This panel closes the operator's side of a welding machine's cabinet. Positions are from the table's front edge and the floor.

- Profile, set by the front cover: (0, 638), (0, 534), (154, 470), (154, 98), (1140, 98), (1140, 638).
- Door: 624 x 444 mm, centred at (640, 353), with 3 mm clear all round.
- Mains isolator at (258, 550): shaft through a 22.3 mm hole, four M4 screws on a 36 mm square.
- Key switch at (258, 460): 22.3 mm hole.
- Air inlet: about 200 m³/h, behind the door. No finger may pass. A frame leg covers everything behind 1078 mm.
- It is welded to the frame and must lie flush with the door.

60 a year.

All the features lie in one plane and the frame carries the load, so a flat sheet is enough. I use 2 mm DC01, laser cut in one pass and powder coated with the cabinet. The stitch welds are made from inside, so the outer face stays clean.

The door opening is 630 x 450 mm, which gives the 3 mm gap.

The air inlet is a field of 186 slots, 26 x 3 mm, in 53 staggered rows. Three millimetres keeps fingers out. Webs of 4 mm between rows and 6 mm between slots keep the sheet stiff. The leg half covers the last slot in 27 of the rows. About 131 cm² stays open, so 200 m³/h enters at 0.0556/0.0131 = 4.24 m/s.

The isolator and key switch holes are cut to the sizes of their devices. Laser cutting needs no tool for any of this, which suits 60 panels a year.

CAD program (CadQuery, mm):

```python
"""Right skin."""

import cadquery as cq

SIDES = (-1, 1)
CLEAR = {3: 3.4, 4: 4.5, 5: 5.5, 6: 6.6, 8: 9, 10: 11}
SHEET = 2
TABLE_D = 1140
TABLE_T = 12
TABLE_Z = 650
CABINET_Y, CABINET_Z, APRON_Z, KNEE_Z = 154, 98, 534, 470
DECK_Z = TABLE_Z - TABLE_T
FRONT_LINE = [(0, DECK_Z), (0, APRON_Z), (CABINET_Y, KNEE_Z), (CABINET_Y, CABINET_Z)]
SLOT_L, SLOT_W, SLOT_PITCH, ROW_PITCH = 26, 3, 32, 7
SIDE_VENT = (1030, 335, 4, 53)
ISOLATOR_AT = (258, 550)
ISOLATOR_HOLES = 36
KEY_AT = (258, 460)
DOOR_Y = 640
DOOR_Z = 353
DOOR_W = 624
DOOR_H = 444
DOOR_GAP = 3
BUTTON_HOLE = 22.3


def grid(dx, dy, x=0, y=0):
    """The corners of a rectangle about x, y."""
    return [(x + i * dx / 2, y + j * dy / 2) for i in SIDES for j in SIDES]


def window(spot, size, r=3):
    return cq.Workplane("XY").center(*spot).rect(*size).extrude(SHEET).edges("|Z").fillet(r)


def vent_spots(x, y, n, rows):
    """Staggered slots, every other row one short."""
    return [
        (x + (i - (n - row % 2 - 1) / 2) * SLOT_PITCH, y + (row - (rows - 1) / 2) * ROW_PITCH)
        for row in range(rows)
        for i in range(n - row % 2)
    ]


result = (
    cq.Workplane("XY")
    .polyline(FRONT_LINE + [(TABLE_D, CABINET_Z), (TABLE_D, DECK_Z)])
    .close()
    .pushPoints([ISOLATOR_AT, KEY_AT])
    .circle(BUTTON_HOLE / 2)
    .pushPoints(grid(ISOLATOR_HOLES, ISOLATOR_HOLES, *ISOLATOR_AT))
    .circle(CLEAR[4] / 2)
    .pushPoints(vent_spots(*SIDE_VENT))
    .slot2D(SLOT_L, SLOT_W)
    .extrude(SHEET)
    .cut(window((DOOR_Y, DOOR_Z), (DOOR_W + 2 * DOOR_GAP, DOOR_H + 2 * DOOR_GAP), 2))
)
```
